Air pulls the valve spool of a truck's tipping pump forward to raise the body. This part rides on the spool's tail and ends that stroke by meeting the valve housing's rear face.

- Spool tail: 22 mm diameter, behind a shoulder of 23.8 mm.
- Behind the part sits a circlip, 27 mm outside, which pulls it forward. The circlip's groove will be cut to suit the part.
- Housing: flat iron face round a 25 mm bore, square to the spool.
- A bracket on that face has a 36 mm cut-out centred on the spool; the part must pass through it.
- Load: 8 bar of air on 829 mm² pulls 663 N, less 291 N from the centring spring, so 372 N.
- Stroke: 12.7 mm, at every lift, for 8,000 lifts.
- Outdoors, with mud and road salt.
- 3,000 a year, at the lowest cost.

A flat ring is enough for this stop, so it is stamped from 2 mm DC01 strip and zinc-plated against salt.

The outside is 34 mm. It passes the bracket's 36 mm cut-out with 1 mm all round, and covers the housing face from the 25 mm bore outward. That gives π/4 × (34² − 25²) = 417 mm² of contact, and 372 N presses on it with only 0.9 MPa, so the iron face won't be dented.

The 22.3 mm bore slips over the 22 mm tail and still catches the 23.8 mm shoulder, by 0.75 mm all round.

The circlip reaches 27 mm, past the edge of the housing's bore. Its push therefore goes almost straight through the ring, with little bending. At the bore's edge the shear is 372 / (π × 25 × 2) = 2.4 MPa.

The web is 5.85 mm wide, nearly three times the thickness, so it stays flat when punched.

CAD program (FreeCAD, mm):

```python
"""Stop washer."""

import FreeCAD as App
import Part
from FreeCAD import Vector

WASHER_D = 34
WASHER_T = 2
TAIL_D = 22
STOP_WASHER = WASHER_D, TAIL_D + 0.3, WASHER_T


def ring(outside, inside, length):
    body = Part.makeCylinder(outside / 2, length)
    return body.cut(Part.makeCylinder(inside / 2, length + 2, Vector(0, 0, -1)))


result = ring(*STOP_WASHER)
Part.show(result)
```
